Cross axles in a children's construction car need a small stop that keeps beams and wheels from sliding off, or fills half a pitch between them. The axle measures 4.8 mm over four arms of 1.8 mm. The tightest place leaves 8.2 mm between neighbours for two of them side by side; at the axle ends, 4.0 mm of axle stands out. Anything up to 8 mm in diameter clears the beams around it. The stop must turn with the axle and stay put when the 550 g car is picked up by the piece it retains, about 5.4 N. A child must still get it on and off with bare fingers and less than 35 N. Fourteen go on each car, 700,000 a year.

Grip has to lie between 5.4 N and 35 N, over a length of only 3.9 mm. A hole that is tight all round would change too much with moulding scatter. This cross hole is 4.74 mm one way, against an axle of 4.8 mm, and 4.9 mm the other. It pinches two arms, and the ring springs slightly oval. I aim at 7 to 15 N, to be tested.

The outside is a small reel: two flanges of 7.4 mm, each 1 mm thick, with a waist of 6.5 mm between them. The flanges give neighbours a broad face to rest on. The waist leaves 0.8 to 0.9 mm of wall at the arm tips, thin enough to spring, and gives a fingernail something to pull.

ABS is moulded with the axis lying in the parting, so the waist needs no slide of its own. One slide forms the cross hole.

The model, in FreeCAD:

```python
"""Half bush."""

import math
import FreeCAD as App
import Part
from FreeCAD import Vector

PITCH = 8
WIDE, THIN = 7.4, 3.9
CROSS_TIGHT, CROSS_FREE, CROSS_ARM = 4.74, 4.9, 1.88
WAIST_D, FLANGE = 6.5, 1.0
X = Vector(1, 0, 0)


def cross_bore(x):
    """A cross hole's outline, square to X: it grips along Z."""
    a = CROSS_ARM / 2
    free, tight = CROSS_FREE / 2, CROSS_TIGHT / 2
    f = math.sqrt(free**2 - a**2)
    t = math.sqrt(tight**2 - a**2)

    def arc(*points):
        return [Part.Arc(*[Vector(x, y, z) for y, z in points]).toShape()]

    def corner(*points):
        return Part.makePolygon([Vector(x, y, z) for y, z in points]).Edges

    edges = (
        arc((f, -a), (free, 0), (f, a))
        + corner((f, a), (a, a), (a, t))
        + arc((a, t), (0, tight), (-a, t))
        + corner((-a, t), (-a, a), (-f, a))
        + arc((-f, a), (-free, 0), (-f, -a))
        + corner((-f, -a), (-a, -a), (-a, -t))
        + arc((-a, -t), (0, -tight), (a, -t))
        + corner((a, -t), (a, -a), (f, -a))
    )
    return Part.Face(Part.Wire(edges))


def turned(points):
    """Stacks the (radius, height) points' cylinders and cones along X."""
    sections = []
    for (r1, h1), (r2, h2) in zip(points, points[1:]):
        base = Vector(h1, 0, 0)
        if r1 == r2:
            sections.append(Part.makeCylinder(r1, h2 - h1, base, X))
        else:
            sections.append(Part.makeCone(r1, r2, h2 - h1, base, X))
    return sections[0].multiFuse(sections[1:]).removeSplitter()


def bush(profile):
    long = 3 * PITCH
    hole = cross_bore(-long / 2).extrude(X * long)
    return turned(profile).cut(hole)


h, big, small = THIN / 2, WIDE / 2, WAIST_D / 2

result = bush([(big, -h), (big, FLANGE - h), (small, FLANGE + 0.4 - h), (small, h - FLANGE - 0.4), (big, h - FLANGE), (big, h)])
Part.show(result)
```
